The root of a robot's upper arm has a cast opening on its drive side that needs a cover. Datum: the shoulder axis; X forward, Y outward, Z along the arm.

The cover sits in a flat recess at y = 44.5, with corners at (−59, 100), (28, 100), (26, 149) and (−59, 164), all of 6 mm radius. M3 threads are at (−51, 108), (20, 108), (16, 136) and (−52, 153).

Outside, it should carry the arm's surface from y = 48.5 at the lower edge to 66 at the upper one, where the next cover begins. With the arm folded back 120°, the rear lower corner swings inside the shoulder's fork, whose face is at y = 52. From above, a motor plate reaches in: 35 mm radius about (−18, 179), y from 49 to 56, sliding 1.5 mm. Indoors, knocks and some oil. 600 a year.

The outside is a ramp, low near the shoulder and high at the arm's cover. Its rear lower corner stays near y = 48, so it passes the fork. A curved shell with screw bosses is a moulding job, and PC-ABS takes knocks.

The wall is 2.4 mm. The flanks have about 1° of draft and stand 0.4 mm inside the recess. The hollow opens toward the arm and the screws' pockets open outward, so a plain two-plate mould releases it. At the top the wall is cut away in a wide mouth with 4° sides, through which the motor's plate reaches into the hollow. Under an even wall the plate's lower edge would have about 0.4 mm of air in the middle of its slide, but slid 1.5 mm toward the shoulder it would run about 0.4 mm into the cover. So the hollow is raised to y = 56.5 over that edge: 0.5 mm above the plate, and 0.5 mm beyond it at the end of its slide. This leaves about 1.3 mm of wall at the thinnest, in a strip some 26 mm long and 2 mm wide.

Four bosses, 8.7 mm across at the foot, rest on the recess's floor. The screws bear 2.2 mm above it, in pockets 6.2 mm wide.

It closes plastic on metal, with no gasket: it keeps out fingers and bolts, but not oil mist.

CAD program (build123d, mm):

```python
"""Arm inlay drive side."""

import math
from collections import namedtuple
from functools import cache
from build123d import *

UPPER_ARM = 305
CLEAR = {2.5: 2.9, 3: 3.4, 4: 4.5, 5: 5.5, 6: 6.6, 8: 9}
Hub = namedtuple("Hub", "x y r")  # in an outline: a round end about this centre; a plain triple is a corner with its radius
ARM = [Hub(0, 0, 70), (33, 180, 300), Hub(0, UPPER_ARM, 58), (-69, 200, 700)]
ARM_LEVELS = [(0, 0), (54, 1.4), (64, 2), (81, 15)]
ARM_CROWN = [(-90, 48.5, 2500), (60, 48.5, 2500), (108, 48.6, 1500), (130, 53, 800), (152, 64.3, 600), (170, 71.3, 560), (200, 75.5, 560), (245, 78, 560), (310, 78.5, 560), (380, 76, 560)]
ARM_SKEW, ARM_BREAK = 10, (-18, 156)  # the side covers begin on a line at this slant, through this point
ARM_EDGE = [Hub(0, 0, 70), (57, 90, 150), (75, 200, 20), (90, 400, 20), (-100, 400, 20), (-96, 215, 20), (-70, 118, 150)]
ARM_EDGE_LEVELS = [(0, -2), (38, -1), (50, 8), (90, 10)]
INLAY, INLAY_Y = [(-59, 100, 6), (28, 100, 6), (26, 148.6, 6), (-59, 163.6, 6)], 44.5
INLAY_SCREWS = [(-51, 108), (20, 108), (16, 136), (-52, 153)]
INLAY_MOUTH = (-21, 157, 65, 28, 4)  # clears the J3 motor's plate
INLAY_PLATE, INLAY_ROOF = [Hub(-17.9, 177.3, 35), Hub(-17.5, 180.3, 35)], 56.5  # that plate's round end at both ends of its slide, and the hollow's height over it
COVER_WALL = 2.4
BOSS_D = 9.4
BOSS_POCKET = 6.2
COVER_BOSS = dict(turret=6.4, corner=1.8, arm=6.4, inlay=2.2, forearm=4.4, elbow=3.2)  # under the screws' heads
SHUT_OFF = 4


def way(degrees):
    return Vector(math.cos(math.radians(degrees)), math.sin(math.radians(degrees)))


def on_y(y, spots=((0, 0),), up=1):
    return [Location(Plane((x, y, z), (1, 0, 0), (0, up, 0))) for x, z in spots]


def outline(nodes, inset=0):
    """A closed outline of lines and arcs, anticlockwise through hubs and rounded corners, drawn inset."""
    reach = [p.r if isinstance(p, Hub) else 0 for p in nodes]
    sides, arcs = [], []
    for k, a in enumerate(nodes):
        n = (k + 1) % len(nodes)
        span = Vector(nodes[n][0] - a[0], nodes[n][1] - a[1])
        angle = math.degrees(math.atan2(span.Y, span.X) - math.acos((reach[k] - reach[n]) / span.length))
        sides.append((angle, way(angle).dot(Vector(a[0], a[1])) + reach[k] - inset))
    for p, (a, c), (b, d) in zip(nodes, sides[-1:] + sides, sides):
        turn = (b - a) % 360
        if isinstance(p, Hub):
            centre, r = Vector(p.x, p.y), p.r - inset
        else:
            turn -= 360 * (turn > 180)
            r, m, n = max(p[2] - inset, 1) if turn > 0 else -p[2] - inset, way(a), way(b)
            centre = Vector((c - r) * n.Y - (d - r) * m.Y, (d - r) * m.X - (c - r) * n.X) / m.cross(n).Z
        arcs.append([centre + way(a + turn * t) * r for t in (0, 0.5, 1)])
    return Face(Wire([e for a, b in zip(arcs, arcs[1:] + arcs) for e in (Edge.make_three_point_arc(*a), Edge.make_line(a[2], b[0]))]))


def rounded(x, y, width, height, r):
    return [(x + i * width / 2, y + j * height / 2, r) for i, j in ((-1, -1), (1, -1), (1, 1), (-1, 1))]


def polygon(points):
    return Face(Wire.make_polygon([(*p, 0) for p in points]))


def upright(face, y=0):
    """A flat figure in (x, z), stood up at y."""
    return Plane.XZ.offset(-y) * face


def spun(points):
    return Solid.revolve(upright(polygon(points)), 360, Axis.Z)


def slab(nodes, levels, wall=0):
    """A body that is symmetric about y = 0: the side outline, drawn in by so much at each (y, inset)."""
    grown = [(y - wall * 0.4 * (k > 1), inset + wall * (1.05 if k > 1 else 1)) for k, (y, inset) in enumerate(levels)]
    rows = [(-y, inset) for y, inset in grown[:0:-1]] + grown
    return Solid.make_loft([upright(outline(nodes, inset), y).outer_wire() for y, inset in rows], ruled=True)


def crown(rows, reach, wall=0, count=30):
    """The body seen from the front: at each (z, half width, radius) both flanks are arcs; it flows through them without overshoot."""
    rows = [(z, half, 1 / r) for z, half, r in rows]
    rates = [[(v - u) / (b[0] - a[0]) for u, v in zip(a, b)] for a, b in zip(rows, rows[1:])]
    slopes = [rates[0], *([2 * p * q / (p + q) if p * q > 0 else 0 for p, q in zip(a, b)] for a, b in zip(rates, rates[1:])), rates[-1]]
    wires = []
    for i in range(count):
        z = rows[0][0] + (rows[-1][0] - rows[0][0]) * i / (count - 1)
        k = max(j for j in range(len(rates)) if rows[j][0] <= z + 1e-6)
        h = rows[k + 1][0] - rows[k][0]
        t = (z - rows[k][0]) / h
        _, half, bend = [(1 + 2 * t) * (1 - t) ** 2 * a + t * (1 - t) ** 2 * h * p + t * t * (3 - 2 * t) * b + t * t * (t - 1) * h * q for a, b, p, q in zip(rows[k], rows[k + 1], slopes[k], slopes[k + 1])]
        half, r = half - wall * math.hypot(1, rates[k][1]), 1 / bend - wall
        edge = half - r + math.sqrt(r * r - reach * reach)
        a, b, c, d = (reach, edge, z), (-reach, edge, z), (-reach, -edge, z), (reach, -edge, z)
        wires.append(Wire([Edge.make_three_point_arc(a, (0, half, z), b), Edge.make_line(b, c), Edge.make_three_point_arc(c, (0, -half, z), d), Edge.make_line(d, a)]))
    return Solid.make_loft(wires)


def cut(*solids):
    add(list(solids), mode=Mode.SUBTRACT)


ARM_SLANT = Pos(ARM_BREAK[0], 0, ARM_BREAK[1]) * Rot(0, ARM_SKEW, 0) * Pos(-ARM_BREAK[0], 0, -ARM_BREAK[1])


@cache
def arm_body(wall=0):
    """The upper arm with its covers, as one solid."""
    body = slab(ARM, ARM_LEVELS, wall) & ARM_SLANT * crown(ARM_CROWN, 120, wall, 40)
    return body if wall else body & slab(ARM_EDGE, ARM_EDGE_LEVELS)


Shell = namedtuple("Shell", "plug room seats height")


def cover_tools(shell):
    """The hollow less the screw bosses, and the pins that form the screws' pockets and holes."""
    boss = spun([(0, -shell.height - 3), (BOSS_D / 2 - 0.4, -shell.height - 3), (BOSS_D / 2, 30), (0, 30)])
    pin = spun([(0, -shell.height - 1), (CLEAR[3] / 2, -shell.height - 1), (CLEAR[3] / 2 + 0.12, 0), (BOSS_POCKET / 2, 0), (BOSS_POCKET / 2 + 0.4, 30), (0, 30)])
    return shell.room.cut(*[at * boss for at in shell.seats]), [at * pin for at in shell.seats]


def cover(shell, mirrored=False):
    room, pins = cover_tools(shell)
    with BuildPart() as piece:
        add(shell.plug)
        cut(room)
        cut(*pins)
        if mirrored:
            mirror(about=Plane.XZ, mode=Mode.REPLACE)
    return piece.part


def tapered(nodes, inset, y, taper=0.6):
    """A plug of this outline, with draft, from y outward."""
    return Solid.make_loft([upright(outline(nodes, inset), y).outer_wire(), upright(outline(nodes, inset + taper), 80).outer_wire()], ruled=True)


@cache
def inlay_shell():
    mouth = tapered(rounded(*INLAY_MOUTH), 0, 40, 40 * math.tan(math.radians(SHUT_OFF)))
    plate = slab(INLAY_PLATE, [(0, -1.4), (INLAY_ROOF, -0.5)])  # 0.5 beyond the plate's edge, with draft
    room = plate.fuse(arm_body(COVER_WALL) & tapered(INLAY, 0.4 + COVER_WALL, 40).fuse(mouth))
    return Shell(arm_body() & tapered(INLAY, 0.4, INLAY_Y), room, on_y(INLAY_Y + COVER_BOSS["inlay"], INLAY_SCREWS), COVER_BOSS["inlay"])


@cache
def make_arm_inlay(mirrored=False):
    return cover(inlay_shell(), mirrored)


result = make_arm_inlay()
```
